The trailing axle of a light toy is made of two identical strips that cross at right angles along their whole length. Design the strip. Datum: the toy's centre line; x sideways.
- The axle turns in round holes of 10.5 mm in two body walls, from x = 9.5 to 12.5 on each side. The walls are already glued in place when the axle goes in.
- Wheels, 3 mm thick, have their outer faces at x = ±42. Each has a cross-shaped hole, 8.45 mm long and 3.1 wide both ways, and must stop at its place by itself.
- Side play of the axle: 1.5 mm at most in all.
- Load: up to 1.3 N on one wheel.
- No glue may reach the holes in the walls.
- Dry rooms, no lubricant, lowest cost. 4,000 strips a year.

Two strips that slot into each other, each from its own side, can enter walls that are already closed. So each has a slot from one end to the middle, 3.1 mm wide for 3 mm sheet. I use 3 mm MDF cut by laser.

The strip is 9.5 mm wide. The cross is then 10 mm over its corners and turns in the 10.5 mm holes. On the solid half stand two lugs, 13 mm over both, that can't pass the hole. They sit 0.5 mm outside the wall. As the partner has its lugs on the other side, the play is 1 mm in all.

The last 3 mm at each end narrow to 8.5 mm. That fits the wheel's hole tightly, and the step is the wheel's stop. The wheels hold the two strips together, so these slide in dry.

With the solid half lying flat, 1.3 N at 28 mm from the wall gives 36.4/(9.5 x 3²/6) = 2.55 MPa, little for MDF.

CAD program (OpenSCAD, mm):

```openscad
// Axle strip. Two alike halve together from opposite sides; the lugs of each are the collar against one wall.

$fn = 96;

SHEET = 3;
SLOT_W = SHEET + 0.1;  // across a sheet's faces: takes sheet of 2.95 to 3.10
LEAD_IN = 0.3;
ROOM_W = 19;
BODY_W = ROOM_W + 2 * SHEET;
AXLE_L = 84;
STRIP_W = 9.5;
CROSS_W = 8.5;  // the tenons in the wheels; the step down to them is each wheel's shoulder
LUG_W = 13;
LUG_L = 4;
END_PLAY = 0.5;  // between each strip's lugs and its wall
eps = 0.01;

module chamfered_rectangle(length, width, chamfer) {
    hull() {
        square([length, width - 2 * chamfer], center = true);
        square([length - 2 * chamfer, width], center = true);
    }
}

module outline() {
    difference() {
        union() {
            chamfered_rectangle(AXLE_L, CROSS_W, LEAD_IN);
            square([AXLE_L - 2 * SHEET, STRIP_W], center = true);  // its ends are the shoulders for the wheels
            translate([BODY_W / 2 + END_PLAY + LUG_L / 2, 0])
                square([LUG_L, LUG_W], center = true);
        }
        translate([-AXLE_L / 2 - eps, -SLOT_W / 2])
            square([AXLE_L / 2 + eps, SLOT_W]);
    }
}

linear_extrude(height = SHEET)
    outline();
```
